For a variable vacuum capacitor, 2,000 a year: the end plate that is a terminal, holds the guide of the moving electrode and cools its bellows.

- Datum: the outer terminal face; depths run inward.
- Strap: ring, 50 mm inside, 70 outside, six M5 screws on a 60 mm circle, reaching 6 mm in.
- Shell rim: bore 67.04 mm, ending at depth 16.
- Bellows: starts at depth 17 with a plain cuff, 27 mm bore, 2 mm long. Its folds are 27 mm inside; its whole length varies from 54 to 74 mm. It gives off about 14 W and must not bow sideways.
- Guide bush: tight band 21.05 js7, 9.5 mm long plus a 1 mm lead-in; below it 19.8 mm. Its 27 mm head rests at depth 12, and it ends at depth 66.
- A 30 mm cap also stands at depth 12.
- The moving foot, 26.9 mm across, rises to depth 68.
- Vacuum lies outside the bellows, air inside it.

One piece of oxygen-free copper can be terminal, seal and heat path at once. It is forged with its boss, which saves cutting a long 26 mm stem from 70 mm bar, then turned.

The boss runs down inside the folds to depth 66. At 26 mm diameter it is 0.5 mm clear of them, so it keeps them straight and takes up their heat. With a 20 mm bore its section is 217 mm². Carrying 14 W spread along 49 mm, it warms by only about 4 K.

At its root a 26.9 mm spigot, 2 mm long with a 1 mm lead-in cone, takes the bellows' cuff for brazing.

The bush needs a tight seat: 21 H7, 11 mm deep, with a chamfered mouth. Below it the 20 mm bore clears the bush.

A recess of 52.5 mm, 12 mm deep, receives the bush's head and the cap, and leaves a 5 mm floor. The ring round it carries the blind M5 holes, with 7.5 mm of thread. A 70 mm ledge, 1 mm thick, stops the shell's rim.

The part in FreeCAD (millimetres):

```python
"""Top plate."""

import FreeCAD as App
import Part
from FreeCAD import Vector

RING_D, RING_BORE, RING_PROUD, RING_DEPTH = 67, 52.5, 11.5, 12
MOUNT_D, MOUNT_CIRCLE, MOUNT_COUNT, MOUNT_CSK = 5, 60, 6, 5.4  # ISO M5, for a strap or panel
MOUNT_PITCH, MOUNT_THREAD, MOUNT_DRILL = 0.8, 7.5, 9
LEDGE_D, LEDGE_T = 70, 1  # the housing's fold ends on it
EDGE = 0.3
FOLD_H = 4.5  # the rim turns back down round the ring
LEDGE_Z = RING_PROUD + FOLD_H
PLATE_H = LEDGE_Z + LEDGE_T
BELLOWS_BORE = 27
CUFF_H, CUFF_PLAY, LEAD_IN = 2, 0.1, 1
CUFF_D = BELLOWS_BORE - CUFF_PLAY
BOSS_D, BOSS_H, BOSS_BORE = 26, 49, 20
SEAT_D, SEAT_DEPTH = 21, 11


def mounting_holes():
    """The blind tapped holes of a ring, under its face."""
    x = MOUNT_CIRCLE / 2
    drill = Part.makeCylinder((MOUNT_D - MOUNT_PITCH) / 2, MOUNT_DRILL, Vector(x, 0, -MOUNT_DRILL))
    thread = Part.makeCylinder(MOUNT_D / 2, MOUNT_THREAD, Vector(x, 0, -MOUNT_THREAD))
    csk = Part.makeCone(0, MOUNT_CSK / 2, MOUNT_CSK / 2, Vector(x, 0, -MOUNT_CSK / 2))
    hole = drill.multiFuse([thread, csk]).removeSplitter()
    return [hole.rotated(Vector(0, 0, 0), Vector(0, 0, 1), i * 360 / MOUNT_COUNT)
            for i in range(MOUNT_COUNT)]


holes = mounting_holes()
cuff_z = -PLATE_H - CUFF_H
boss_z = -PLATE_H - BOSS_H
seat_z = -RING_DEPTH - SEAT_DEPTH
profile = [
    # ring and ledge
    (RING_BORE / 2 + EDGE, 0),
    (RING_D / 2 - EDGE, 0),
    (RING_D / 2, -EDGE),
    (RING_D / 2, -LEDGE_Z),
    (LEDGE_D / 2, -LEDGE_Z),
    (LEDGE_D / 2, -PLATE_H + EDGE),
    (LEDGE_D / 2 - EDGE, -PLATE_H),
    # cuff and boss
    (CUFF_D / 2, -PLATE_H),
    (CUFF_D / 2, cuff_z),
    (BOSS_D / 2, cuff_z - LEAD_IN),
    (BOSS_D / 2, boss_z + LEAD_IN),
    (BOSS_D / 2 - LEAD_IN, boss_z),
    # bore, seat and ring bore
    (BOSS_BORE / 2, boss_z),
    (BOSS_BORE / 2, seat_z),
    (SEAT_D / 2, seat_z),
    (SEAT_D / 2, -RING_DEPTH - EDGE),
    (SEAT_D / 2 + EDGE, -RING_DEPTH),
    (RING_BORE / 2, -RING_DEPTH),
    (RING_BORE / 2, -EDGE),
]
points = [Vector(r, 0, z) for r, z in profile]
face = Part.Face(Part.makePolygon(points + points[:1]))
plate = face.revolve(Vector(0, 0, 0), Vector(0, 0, 1), 360)

result = plate.cut(holes)
Part.show(result)
```
